The machine's supply wires leave our fused switch unit at three of these parts, one per pole. That makes 9,000 a year. Each carries 30 A from a fuse clip to a wire.

Take the wire screw's axis as datum. The screw is M5, with a cupped washer 13 mm across that closes over a loop of 14 to 10 AWG wire. Its nut is held captive below, in an insulating block. The fuse clip's foot lies under the part, 15 mm from the datum, and is riveted to it by a bush with a 5.5 mm shank.

The part lies in a recess of that block, at least 13.4 mm wide, which runs from 6.7 mm behind the datum to 21.7 mm ahead of it. The wire may be changed several times, so the screw must not spoil the surface. Air is dry, up to 40 °C.

This is a short bar with a hole at each end, blanked and pierced in a progressive die for 9,000 a year.

I chose brass because it is harder than copper under a wire screw that is tightened again and again. Its higher resistance hardly matters over 15 mm: 30² × 0.031 mΩ is 0.03 W. Tin plating keeps the joints from tarnishing.

The bar is 12 x 2.5 mm. The 5.6 mm hole for the bush leaves 6.4 x 2.5 = 16 mm², or 1.9 A/mm².

At the wire end it widens to a round pad of 13 mm, so the cupped washer is supported all round its rim. The hole there is a plain 5.5 mm. A thread in 2.5 mm of brass would have only three turns, so the captive nut does that work.

CAD program (build123d, mm):

```python
"""Terminal."""

from build123d import *

M5_CLEAR = 5.5
BAR_W = 12
BAR_T = 2.5
TERMINAL_END = 6.5
BUSH_HOLE = 5.6
FUSE_X = 152.5
FUSE_SPAN = 38
LOAD_CLIP_X = FUSE_X - FUSE_SPAN / 2
TERMINAL_X = 118.5
RIGHT = (Align.MIN, Align.CENTER)


def bar(start, end, holes, pad=0):
    """A flat conductor along x, with a round pad at x = 0. holes: (x, diameter)."""
    with BuildPart() as flat:
        with BuildSketch():
            with Locations((start, 0)):
                RectangleRounded(end - start, BAR_W, 1.5, align=RIGHT)
            if pad:
                Circle(pad)
        extrude(amount=BAR_T)
        for x, d in holes:
            with Locations((x, 0)):
                Hole(d / 2)
    return flat.part


span = LOAD_CLIP_X - TERMINAL_X

result = bar(0, span + TERMINAL_END, [(0, M5_CLEAR), (span, BUSH_HOLE)], pad=TERMINAL_END)
```
